- Covers the right side of the middle length of a dinosaur's tail, under an elastic hide. It should look like wrinkled skin over flesh.
- Datum: the front hinge, a vertical axis on the middle plane. The rear hinge is 900 mm behind it and 140 mm lower.
- The tail is about 340 mm wide and 400 mm high at the front, and 215 by 290 mm at the rear hinge.
- The panel ahead ends in a ball about the front axis, 205 mm in radius but drawn out to 238 mm above and below the hinge's middle. The panel behind begins with a hollow of the same kind about the rear one, 131 mm in radius and 177 mm up and down.
- Both hinges sway up to 12° each way, and no gap may open.
- Inside are two hoops of 8 mm rod, 280 and 700 mm behind the front axis. The left half meets it on the middle plane.
- Outdoors. Twelve a year.

Both ends have to stretch with their neighbours, which calls for soft foam. It is cold-moulded as a half tail, open toward the middle plane, so it leaves the mould sideways in one pull.

The front is hollowed to 204 mm round the hinge and 237 mm up and down, and the rear rounded to 132 and 178 mm. Each is 1 mm tighter than its neighbour, which presses the joints together while their glue sets. From then on the glue keeps them shut: a sway of 12° stretches the outer flank by about 37 mm at the front hinge and 23 mm at the rear, and the slanting joints take that partly as shear and partly as pull. So the glue must be flexible, and stronger than the foam.

The wall shrinks with the tail, from about 33 mm in front to 20 mm at the rear, a fifth of the half width. The inside is formed in flats that the hoops press into by 2 mm, which locates the panel while its glue sets. Shallow wrinkles, up to 5 mm deep, are moulded in.

The part in CadQuery (millimetres):

```python
"""Tail middle skin right. The tail runs toward +y, its right is -x and up is +z; the front hinge is at x = 0, y = 1500, z = 1635."""

import math
import cadquery as cq

LEFT, RIGHT = 1, -1
SIDES = (RIGHT, LEFT)
TAIL_AXES = [(600, 1705), (1500, 1635), (2400, 1495)]  # the driven root, then two sprung hinges
BODY_ROWS = [
    (4420, 738, 4412, 722, 8, 2, 0, 0),
    (4300, 792, 4284, 752, 18, 2, 0, 0),
    (4000, 910, 3972, 836, 31, 2, 0, 0),
    (3600, 1090, 3556, 980, 46, 2, 0, 0),
    (3200, 1290, 3150, 1148, 62, 2, 0, 0),
    (2800, 1485, 2760, 1285, 82, 2, 0, 0),
    (2400, 1640, 2400, 1348, 108, 2, 0, 0),
    (1950, 1762, 1950, 1392, 140, 2.1, 0, 0),
    (1500, 1840, 1500, 1432, 175, 2.1, 0, 0),
    (1000, 1908, 1000, 1470, 214, 2.2, 0.03, 0),
    (600, 1975, 600, 1440, 245, 2.3, 0.04, 0),
    (250, 2065, 250, 1320, 272, 2.2, 0.18, 0),
    (-150, 2152, -150, 1182, 292, 2.1, 0.34, 0),
    (-420, 2186, -450, 1175, 318, 2.1, 0.34, 0),
    (-600, 2205, -640, 1212, 338, 2.1, 0.32, 0),
    (-780, 2226, -800, 1335, 352, 2.1, 0.16, 0),
    (-1030, 2232, -1100, 1440, 328, 2.2, 0.04, 0),
    (-1240, 2214, -1390, 1550, 276, 2.4, -0.06, 0),
    (-1400, 2218, -1575, 1770, 216, 2.2, 0, 0),
    (-1565, 2305, -1715, 1925, 182, 2.2, 0, 0),
    (-1755, 2454, -1880, 2004, 172, 2.2, 0, 0),
    (-1950, 2550, -2040, 2008, 172, 2.2, 0, 0),
    (-2160, 2590, -2195, 1982, 180, 2.2, -0.04, 0),
]
ROOM_FLATS = 12
SEAM_SQUEEZE = 1
TAIL_BALLS = [(308, 284), (238, 205), (178, 132)]
WRINKLE_BANK = 1.7  # half a wrinkle's width, in depths
BODY_WRINKLES = [
    (5, 152, 8, 330, [(-100, 1900), (800, 1700), (2400, 1500), (3400, 1130)]),  # back and tail
    (3, 146, 95, 260, [(-100, 1950), (800, 1780), (2400, 1580)]),
]


def faired(rows, step):
    """Sections about a step apart, on natural splines through the rows."""
    gaps = [math.hypot((math.dist(a[:2], b[:2]) + math.dist(a[2:4], b[2:4])) / 2, a[4] - b[4]) for a, b in zip(rows, rows[1:])]
    knots, columns = [0], []
    for gap in gaps:
        knots.append(knots[-1] + gap)
    count = round(knots[-1] / step)
    for v in zip(*rows):
        bend = [0.0] * len(v)
        for _ in range(30):
            for k, (g, h) in enumerate(zip(gaps, gaps[1:]), 1):
                bend[k] = (6 * ((v[k + 1] - v[k]) / h - (v[k] - v[k - 1]) / g) - g * bend[k - 1] - h * bend[k + 1]) / (2 * (g + h))
        column = []
        for i in range(count + 1):
            s = knots[-1] * i / count
            k = max(n for n in range(len(gaps)) if knots[n] <= s)
            t = (s - knots[k]) / gaps[k]
            column.append(v[k] * (1 - t) + v[k + 1] * t - gaps[k] ** 2 / 6 * t * (1 - t) * (bend[k] * (2 - t) + bend[k + 1] * (1 + t)))
        columns.append(column)
    return list(zip(*columns))


def off_line(y, z, line):
    """How far a point of the side view lies from a line."""
    best = math.inf
    for (y0, z0), (y1, z1) in zip(line, line[1:]):
        t = min(max(((y - y0) * (y1 - y0) + (z - z0) * (z1 - z0)) / ((y1 - y0) ** 2 + (z1 - z0) ** 2), 0), 1)
        best = min(best, math.hypot(y - y0 - t * (y1 - y0), z - z0 - t * (z1 - z0)))
    return best


def on_section(row, angle):
    """The point of a section at that angle from its back, toward +x."""
    y0, z0, y1, z1, half, full, egg, x = row
    s, c = round(math.sin(math.radians(angle)), 12), math.cos(math.radians(angle))
    r = (abs(s) ** full + abs(c) ** full) ** (-1 / full)
    depth = math.hypot(y0 - y1, z0 - z1) / 2
    dy, dz = (y0 - y1) / 2 / depth, (z0 - z1) / 2 / depth
    out, up = half * r * s * (1 + egg * r * c), depth * (1 + r * c)
    return (x + out, y1 + dy * up, z1 + dz * up)


def spread(*stops):
    """Even steps between values: first, count, next, count, ..."""
    return [a + (b - a) * k / count for a, count, b in zip(stops[::2], stops[1::2], stops[2::2]) for k in range(count)] + [stops[-1]]


def wrinkle_counts(rings, pitch, way, half, line):
    """For each corner of a patch, how many wrinkles along it lies; they wander as they run."""
    counts = {}
    for i, ring in enumerate(rings[1:-1], 1):
        for j, (x, y, z) in enumerate(ring[1:-1], 1):
            if off_line(y, z, line) < half:
                run = y * math.cos(math.radians(way)) + z * math.sin(math.radians(way))
                counts[i, j] = run / pitch + 0.17 * math.sin((1.1 * y + 0.6 * z + 0.5 * x) / pitch) + 0.13 * math.sin((1.3 * z - 0.7 * y - 0.9 * x) / pitch)
    return counts


def quarter_turns(a, b, c, d):
    """How soundly a four-sided facet splits from a to c, and from b to d."""
    turn = lambda p, q, r: ((q - p).conjugate() * (r - p)).imag
    return min(turn(a, b, c), turn(a, c, d)), min(turn(a, b, d), turn(b, c, d))


def along_folds(rings):
    """The facets that lie closer to a ridge or fold if they split the other way."""
    def bow(*corners):
        a, b, c, d = (rings[i][j][0] for i, j in corners)
        return abs(a - b - c + d)

    return {(i, j + 1) for i in range(1, len(rings) - 2) for j in range(1, len(rings[0]) - 2) if bow(*[(i + k, j + 1 - k) for k in range(-1, 3)]) + 2 < bow(*[(i + k, j + k) for k in range(-1, 3)])}


def score(rings, sections, wrinkles):
    """Slides the nearest corners onto each wrinkle and their neighbours onto its banks, and sinks it along the mould's pull. Gives the new rings, and the facets that split the other way."""
    slides = {(i, j): 0j for i, ring in enumerate(rings) for j in range(len(ring))}
    depths, flipped = {}, set()
    for depth, pitch, *patch in wrinkles:
        counts = wrinkle_counts(rings, pitch, *patch)
        for (i, j), here in counts.items():
            n, (x, y, z) = round(here), rings[i][j]
            di, dj = max(((1, 0), (0, 1)), key=lambda d: abs(counts.get((i + d[0], j + d[1]), here) - counts.get((i - d[0], j - d[1]), here)))
            banks, way = [(i + k * di, j + k * dj) for k in SIDES], complex(dj, di)
            share = min(0.85 + 0.85 * math.sin(2.4 * n + (0.9 * x + 0.6 * y - 0.7 * z) / pitch), 1)
            if share < 0.2 or any(abs(counts.get(bank, math.inf) - here) > 0.5 for bank in banks) or any((slides[corner] / way).real for corner in ((i, j), *filter(depths.get, banks))):
                continue
            for k, bank in zip(SIDES, banks):
                if 0 <= (t := (n - here) / (counts[bank] - here)) < 0.5:
                    depths[i, j] = max(depth * share, depths.get((i, j), 0))
                    slides[i, j] += k * t * way
                    for side, (p, q) in zip(SIDES, banks):
                        reach = side * min(side * k * t - 1 + WRINKLE_BANK * depth / math.dist(rings[i][j], rings[p][q]), 0)
                        before = (slides[p, q] / way).real
                        slides[p, q] += way * ((reach - before) / 2 if before else reach)
                    break
    unsound, folded = True, along_folds(rings)
    while unsound:
        unsound, flipped = set(), set(folded)
        for i, j in {(i - di, j - dj) for (i, j), slide in slides.items() if slide for di in (0, 1) for dj in (0, 1)}:
            a, b, c, d = corners = ((i, j), (i, j + 1), (i + 1, j + 1), (i + 1, j))
            first, second = quarter_turns(*[complex(q, p) + slides[p, q] for p, q in corners])
            if max(first, second) < 0.04:
                unsound.update(corners)
            liking = lambda p, q: (0, -1, 1)[(p in depths) + (q in depths)]
            flipped.discard((i, j + 1))
            if (second >= 0.04, liking(b, d), second + 0.5 * ((i, j + 1) in folded)) > (first >= 0.04, liking(a, c), first):
                flipped.add((i, j + 1))
        for corner in unsound:
            slides[corner] *= 0.7

    def corner(i, j):
        at = complex(j, i) + slides[i, j]
        (p, s), (q, t) = divmod(at.imag, 1), divmod(at.real, 1)
        (a, b), (c, d) = ([ring[int(q)], ring[(int(q) + 1) % len(ring)]] for ring in (rings[int(p)], rings[min(int(p) + 1, len(rings) - 1)]))
        x, y, z = ((1 - s) * (a[k] + t * (b[k] - a[k])) + s * (c[k] + t * (d[k] - c[k])) for k in range(3))
        out, facing = x - sections[i][7], max(math.dist(a[1:], b[1:]) / math.dist(a, b), 0.6)
        return (x - math.copysign(min(depths.get((i, j), 0) / facing, abs(out) / 4), out), y, z)

    return [[corner(i, j) if slides[i, j] else point for j, point in enumerate(ring)] for i, ring in enumerate(rings)], flipped


def is_flat(a, b, c, d):
    u, v, w = ([q - p for p, q in zip(a, corner)] for corner in (b, c, d))
    return abs(sum(u[k] * (v[k - 2] * w[k - 1] - v[k - 1] * w[k - 2]) for k in range(3))) < 1e-7


def facets_of(rings, flipped=None):
    facets = [rings[0][::-1], rings[-1]]
    for i, (a, b) in enumerate(zip(rings, rings[1:])):
        for k in range(len(a)):
            p, q, r, s = a[k - 1], a[k], b[k], b[k - 1]
            if (flipped is None or k == 0) and is_flat(p, q, r, s):
                facets.append((p, q, r, s))
            else:
                facets += [(p, q, s), (q, r, s)] if (i, k) in (flipped or ()) else [(p, q, r), (p, r, s)]
    return facets


def faceted(rings, flipped=None):
    """A loft of flat facets between rings of corners, whose edges follow the wrinkles; the first and the last ring are flat."""
    faces = [cq.Face.makeFromWires(cq.Wire.makePolygon(corners, close=True)) for corners in facets_of(rings, flipped)]
    return cq.Solid.makeSolid(cq.Shell.makeShell(faces))


def carved(sections, angles, wrinkles):
    """A body through the sections, at those angles. The carving is held in small facets, which the brushed hide rounds over"""
    rings = [[on_section(row, angle) for angle in angles] for row in sections]
    return faceted(*score(rings, sections, wrinkles))


def room(sections, count=ROOM_FLATS):
    """The hollow inside the foam: flats that lie on the cage."""
    return faceted([[on_section(row, 360 * (k + 0.5) / count) for k in range(count)] for row in sections])


def inner(row):
    """A section less its foam, which is a fifth of the half width."""
    y0, z0, y1, z1, half, *rest = row
    wall = min(max(half / 5, 15), 55)
    f = wall / math.hypot(y1 - y0, z1 - z0)
    return (y0 + f * (y1 - y0), z0 + f * (z1 - z0), y1 - f * (y1 - y0), z1 - f * (z1 - z0), half - wall, *rest)


def body_sections(front, rear, step):
    return [row for row in faired(BODY_ROWS, step) if front <= (row[0] + row[2]) / 2 <= rear]


def body_room(front, rear):
    return room([inner(row) for row in body_sections(front, rear, 130)])


def ball(axis, size, squeeze=0):
    """The face of a scarf, turned about a joint's axis."""
    y, z = axis
    rings = []
    for angle in spread(-84, 12, 84):
        r = (size[1] - squeeze) * math.cos(math.radians(angle))
        h = (size[0] - squeeze) * math.sin(math.radians(angle))
        rings.append([(-r * math.sin(math.radians(turn)), y + r * math.cos(math.radians(turn)), z + h) for turn in range(4, 360, 18)])
    return faceted(rings)


def beyond_ball(axis, size):
    """What is trimmed off to leave a ball, toward the tail."""
    block = cq.Workplane("XY").box(1600, 700, 1600, centered=(True, False, True)).translate((0, *axis))
    return block.val().cut(ball(axis, size))


def largest(shape):
    """Crumbs that a feathered edge leaves are trimmed off."""
    return max(shape.Solids(), key=lambda solid: solid.Area())


def make_tail_middle_skin_left():
    """A carving's facets are left as they are cut, and not merged."""
    front, rear = TAIL_AXES[1][0], TAIL_AXES[2][0] + 240
    body = carved(body_sections(front, rear, 48), spread(0, 17, 180), BODY_WRINKLES)
    outside = beyond_ball(TAIL_AXES[2], TAIL_BALLS[2])
    inside = [body_room(front - 140, rear + 140), ball(TAIL_AXES[1], TAIL_BALLS[1], SEAM_SQUEEZE)]
    return cq.Workplane(obj=largest(body.cut(outside, *inside)))


result = make_tail_middle_skin_left().mirror("YZ")
```
